Design the housing of a cleanroom bench stand that charges a 180 g vacuum wand and keeps it upright to a 10 degree tilt, on at most 100 x 100 mm of bench. With heights from the housing's underside and x, y from its centreline, the wand's round foot rests at 19.5 mm in any rotation, its radius curving from 14.5 mm to 16.35 mm 19 mm higher; a 22 mm charging coil ends below it at 17.2 mm; a flush base plate, 78.6 mm across, has four screw wells ending at 25 mm, at x ±21, y ±13 mm, whose 2.9 mm tapping screws reach 7.5 mm further; and a USB-C socket opens at y 36.8, height 10.2 mm, for plugs with a 12.4 x 6.5 mm grip. It is wiped with dilute isopropanol, may neither shed particles nor hold static, and 2,000 are made yearly.

The wand has to drop in at any rotation, stay up and sit close to the coil. A round socket follows its foot with 0.4 mm of play all round and is 18.5 mm deep. The socket's floor is 2 mm thick and clears the coil by 0.3 mm, so charging works through plastic and no contacts rub.

I injection-mould the housing in dissipative polycarbonate, which lets charge leak away. The flank widens to 85 mm near the foot, which makes room for the base plate and stays inside the 100 mm allowed. 

Four posts hang from the roof and meet the plate's wells at 25 mm. Their 2.4 mm pilot holes take the 2.9 mm screws. A slide forms the 13 x 7 mm opening at the back. The USB socket lies nearly 4 mm inside the outer face, so the plug's grip must enter the wall, and it does so with at least 0.25 mm a side.

The part in build123d (millimetres):

```python
"""Stand shell."""

from math import radians, tan
from build123d import *

LONG_DRAFT = 0.6  # on long cores and ribs
CAP_H = 42
CAP_OUTLINE = [(14.5, 0), (16.35, 19), (17.4, CAP_H)]
STAND_R, STAND_TOP_R, STAND_H = 43.4, 32.8, 38  # to the corners before rounding
STAND_FOOT_ROUND, STAND_TOP_ROUND = 2.5, 4
STAND_WALL, DOCK_Z, DOCK_PLAY, PLATE_R = 2, 19.5, 0.4, 39.3
POST_GRID, POST_Z, POST_D, POST_PILOT_D = (42, 26, 2, 2), 25, 6.2, 2.4
CHARGER_BACK = 36.8
USB_W, USB_H, USB_Z = 13, 7, 10.2  # clears the 12.4 x 6.5 grip of a USB-C plug


def turned(*outline):
    """A body of revolution about Z from (radius, height) corners."""
    with BuildPart() as body:
        with BuildSketch(Plane.XZ):
            Polygon(*outline, align=None)
        revolve(axis=Axis.Z)
    return body.part


def pin(d, start, end, draft=LONG_DRAFT):
    """A round pin on Z, d across at start, that narrows toward end."""
    return turned((0, start), (d / 2, start), (d / 2 - abs(end - start) * tan(radians(draft)), end), (0, end))


def corners(sketch, *points):
    return [sketch.vertices().sort_by_distance((*point, 0))[0] for point in points]


def usb_opening(length):
    with BuildPart() as opening:
        with BuildSketch(Plane.ZX.offset(CHARGER_BACK)), Locations((USB_Z, 0)):
            RectangleRounded(USB_H, USB_W, 2)
        extrude(amount=length)
    return opening.part


dock = [(r + DOCK_PLAY, z + DOCK_Z) for r, z in CAP_OUTLINE]
roof, under, rim_r = STAND_H - STAND_WALL, DOCK_Z - STAND_WALL, PLATE_R + 0.2
eaves, dock_top, dock_foot = (STAND_TOP_R - 1.5, roof), (dock[1][0] + STAND_WALL, roof), (dock[0][0] + STAND_WALL, under)
with BuildPart() as stand:
    with BuildSketch(Plane.XZ) as section:
        with BuildLine():
            ThreePointArc(*dock)
            Polyline(dock[-1], (STAND_TOP_R, STAND_H), (STAND_R, 0), (rim_r, 0), (rim_r - 0.1, 7), eaves, dock_top, dock_foot, (0, under), (0, DOCK_Z), dock[0])
        make_face()
        Rectangle(2 * STAND_R, 2 * STAND_H, mode=Mode.INTERSECT)
        fillet(corners(section, (STAND_TOP_R, STAND_H)), STAND_TOP_ROUND)
        fillet(corners(section, (STAND_R, 0)), STAND_FOOT_ROUND)
        fillet(corners(section, eaves, dock_foot), STAND_WALL)
        fillet(corners(section, dock[0], (dock[1][0], STAND_H), dock_top), 0.6)
    revolve(axis=Axis.Z)
    with GridLocations(*POST_GRID):
        add(pin(POST_D, roof, POST_Z))
        add(pin(POST_PILOT_D, POST_Z, roof), mode=Mode.SUBTRACT)
    add(usb_opening(10), mode=Mode.SUBTRACT)

result = stand.part
```
